The robot's base cover has to be held down on its steel chassis at four places, and we need the part that joins the two. Take the chassis' top face as z = 0. The plate is 5 mm thick and has a 5.5 mm hole at each place, which can be reached from below. The cover is 3 mm ABS. Its underside lies at z = 70 and is flat for at least 15 mm round each hole's axis.

Nothing may show on top of the cover, and it has to come off for work on the battery. People will lift the robot by the cover. Then two of the four places may carry everything, 320 N each, pulling the cover up. Indoor use; 200 a year.

Since no fastener may show on top, the part is bonded to the cover and screwed from below, and comes away with the cover. ABS is the natural choice: it bonds to the cover as like to like.

It is a plain length of 30 mm round rod, sawn to 70 mm, which just fills the flat of 15 mm radius. The upper end stays solid, so the whole 707 mm² takes glue. At 320 N that is 0.45 MPa on average.

The cover itself is the weak spot, for its 3 mm sheet bends round the post's rim. With a 20 mm post, even if the sheet is held stiffly only 40 mm from the axis, it sees 0.93 × 320 / 3² = 33 MPa there, in a sharp corner, and ABS yields at about 40 MPa. That is too little margin for lifting a robot. Hence the 30 mm: the factor falls to 0.61, and the stress to 22 MPa. That alone isn't enough, for 40 mm is the kindest case. Where the sheet is held only 150 mm from the axis, the factor is 1.74 even with the thicker post, and the stress 62 MPa. So we ask the cover's designer for 5 mm sheet instead of 3 mm, which brings this to 1.74 × 320 / 5² = 22 MPa. The cover has to grow outward, for inward it would run into the chassis' edge, which it clears by 1 mm. Its underside then stays at z = 70, and the post fits either cover. Nobody may lift the robot by a 3 mm cover. As the corner stays sharp, a cover with its posts glued in must hold 480 N at each before anyone lifts the robot by it.

The foot has an M5 thread 14 mm deep. An M5 × 16 screw through the 5 mm plate engages 11 mm of it. Counting half the thread's cylinder, 320 / 86 = 3.7 MPa in shear, which ABS carries without an insert. The screw goes in dry, because thread-locker cracks ABS.

Sawing, drilling and tapping need no tooling beyond a simple jig.

The part in build123d (millimetres):

```python
"""Cover post. Bonded under the cover's top, and screwed to the chassis from below."""

import math
from build123d import *

SHELL_TOP = 148
SHELL_WALL = 3
CHASSIS_Z = 70
CHASSIS_T = 5
FLOOR_Z = CHASSIS_Z + CHASSIS_T
COVER_POST_D = 30  # fills the cover's flat, as the sheet bends round the post's rim
COVER_POST_THREAD = 14
LOW = (Align.CENTER, Align.CENTER, Align.MIN)
CUT = Mode.SUBTRACT
PITCH = {2: 0.4, 2.5: 0.45, 3: 0.5, 4: 0.7, 5: 0.8, 6: 1, 8: 1.25, 12: 1.75}
TAP_DRILL = {2: 1.6, 2.5: 2.05, 3: 2.5, 4: 3.3, 5: 4.2, 6: 5, 8: 6.8}


def chamfered(section):
    """(radius, z) corners of a turned section given as (diameter, z) or (diameter, z, chamfer)."""
    points, out = [(c[0] / 2, c[1]) for c in section], []
    for k, (p, corner) in enumerate(zip(points, section)):
        ends = (points[k - 1], points[(k + 1) % len(points)]) if len(corner) > 2 else ()
        out += [tuple(a + (b - a) * corner[2] / math.dist(p, q) for a, b in zip(p, q)) for q in ends] or [p]
    return out


def spun(section):
    """A solid of revolution about z."""
    return Solid.revolve(Face(Wire.make_polygon([(r, 0, z) for r, z in chamfered(section)])), 360, Axis.Z)


def tapped(d, start, way, depth):
    """A blind thread, with the tap drill three pitches deeper."""
    core, floor = TAP_DRILL[d], -depth - 3 * PITCH[d]
    hole = spun([(0, 0), (d, 0), (d, -depth), (core, -depth), (core, floor), (0, floor - 0.3 * core)])
    return Plane(start, z_dir=-Vector(way)).location * hole


d = COVER_POST_D
length = SHELL_TOP - SHELL_WALL - FLOOR_Z
threads = [(5, COVER_POST_THREAD)]

with BuildPart() as post:
    Cylinder(d / 2, length, align=LOW)
    add([tapped(size, (0, 0, z), (0, 0, way), depth) for (size, depth), z, way in zip(threads, (0, length), (1, -1))], mode=CUT)

result = post.part
```
